Second-stage pinion of a servo gearbox. It turns on a pin and carries the wheel that drives it. Heights are from its lower end.
- Pin: hardened and ground, 2 mm h5, right through.
- Wheel to carry: aluminium, 12.54 mm across, 1 mm wide, from z 0 to 1. Its bore can be shaped to suit.
- Wheel to drive: 33 teeth, module 0.3, 20 degrees, shift −0.6, tip 10.1 mm, at 6.6 mm centres, from z 2.05 to 3.35 mm.
- Reduction to that wheel: 3 to 1.
- A bush face lies at z −0.05 mm and another gear starts at z 3.5 mm.
- Up to 5,460 rpm; 45 mN m at stall, reversing.
- Greased for life. 5,000 needed each year.

A 3:1 reduction against 33 teeth gives 11 teeth. The +0.6 shift matches the wheel's −0.6, avoids undercut and raises the root away from the bore. Even so the rim is only 0.45 mm, less than the tooth's height. I accept that because the tooth force is 45 / 1.65 = 27 N, and I use 42CrMo4, hardened.

The blank is turned down to 3.7 mm over the lowest 1 mm, then hobbed along the full 3.45 mm. These low teeth key into the wheel's bore, and the step above them sets its height. No separate key or flat weakens the rim.

The bore is reamed to 2.02 mm before hardening, for a running fit on the pin once the pressed-on wheel has closed it slightly. It is too small for us to grind afterwards, so it has to be gauged after pressing. Both ends of the bore are chamfered 0.2 mm.

The part in CadQuery (millimetres):

```python
"""First pinion."""

from math import acos, cos, pi, radians, sin, tan
import cadquery as cq


class Gear:
    def __init__(self, module, teeth, shift, tip_d):
        self.module = module
        self.teeth = teeth
        self.shift = shift
        self.tip_d = tip_d

    @property
    def pitch_r(self):
        return self.module * self.teeth / 2

    @property
    def root_r(self):
        return self.pitch_r - self.module * (1.25 - self.shift)


class Stub:
    """The turned-down teeth of a pinion, and the bore of its wheel that is notched for them."""
    def __init__(self, d, pilot_d):
        self.d = d
        self.pilot_d = pilot_d


PRESSURE_ANGLE, BACKLASH = 20, 0.01  # backlash: off each gear's teeth
FIRST_PINION = Gear(0.3, 11, 0.6, 4.2)
LEAD_IN = 0.2
END_PLAY = 0.05  # at each end of this gear
PIN_D = 2
GEAR_BORE = PIN_D + 0.02  # running fit once the pressed-on wheel has closed it; reamed before hardening, as it is too small for us to grind
BUSH_PROUD = 0.1
FIRST_STUB = Stub(3.7, 3.2)
EDGE = 0.1  # chamfer of tooth ends
FIRST_WIDTH = 1
DECK_TOP = 20.3
BRIDGE_BOSS_TOP = 23.8
FIRST_Z = DECK_TOP + BUSH_PROUD + END_PLAY
UPPER_PINION_Z = BRIDGE_BOSS_TOP + BUSH_PROUD + END_PLAY
FIRST_PINION_LENGTH = UPPER_PINION_Z - END_PLAY - FIRST_Z


def polar(r, angle):
    return r * cos(angle), r * sin(angle)


def half_tooth(gear, r, backlash):
    """Half the angle that an involute tooth fills at radius r."""
    angle = radians(PRESSURE_ANGLE)
    roll = acos(min(1, gear.pitch_r * cos(angle) / r))
    thickness = pi / 2 + 2 * gear.shift * tan(angle) - backlash / gear.module
    return thickness / gear.teeth + (tan(angle) - angle) - (tan(roll) - roll)


def teeth(gear, backlash=BACKLASH):
    """A spur gear's outline, with a tooth on +X."""
    tip, root = gear.tip_d / 2, gear.root_r
    foot = max(root, gear.pitch_r * cos(radians(PRESSURE_ANGLE)))
    flank = (foot + tip) / 2
    pitch = 2 * pi / gear.teeth
    at_foot, at_flank, at_tip = [half_tooth(gear, r, backlash) for r in (foot, flank, tip)]
    outline = cq.Workplane("XY").moveTo(*polar(root, -at_foot))
    for middle in (k * pitch for k in range(gear.teeth)):
        if foot > root:
            outline = outline.lineTo(*polar(foot, middle - at_foot))
        outline = (
            outline
            .threePointArc(polar(flank, middle - at_flank), polar(tip, middle - at_tip))
            .threePointArc(polar(tip, middle), polar(tip, middle + at_tip))
            .threePointArc(polar(flank, middle + at_flank), polar(foot, middle + at_foot))
        )
        if foot > root:
            outline = outline.lineTo(*polar(root, middle + at_foot))
        outline = outline.threePointArc(polar(root, middle + pitch / 2), polar(root, middle + pitch - at_foot))
    return outline.close()


def tooth_end(tip_d, z, way):
    """What the chamfer takes from the ends of teeth that run up (1) or down (-1) from z."""
    return (
        cq.Workplane("XZ")
        .polyline([(tip_d / 2 - EDGE, z), (tip_d / 2 + EDGE, z), (tip_d / 2 + EDGE, z + 2 * way * EDGE)])
        .close()
        .revolve(360, (0, 0), (0, 1))
    )


def stepped_teeth(gear, length, stub, stub_length):
    """A pinion's teeth, turned down at z = 0, where its wheel is pressed on up to the step."""
    turned = cq.Workplane("XY").circle(gear.tip_d).circle(stub.d / 2).extrude(stub_length)
    return (
        teeth(gear)
        .extrude(length)
        .cut(turned)
        .cut(tooth_end(stub.d, 0, 1))
        .cut(tooth_end(gear.tip_d, length, -1))
    )


body = stepped_teeth(FIRST_PINION, FIRST_PINION_LENGTH, FIRST_STUB, FIRST_WIDTH)

result = (
    body
    .faces(">Z").workplane(origin=(0, 0, 0))
    .hole(GEAR_BORE)
    .faces("<Z or >Z").edges("%CIRCLE")
    .filter(lambda e: abs(e.radius() - GEAR_BORE / 2) < 1e-4)
    .chamfer(LEAD_IN)
)
```
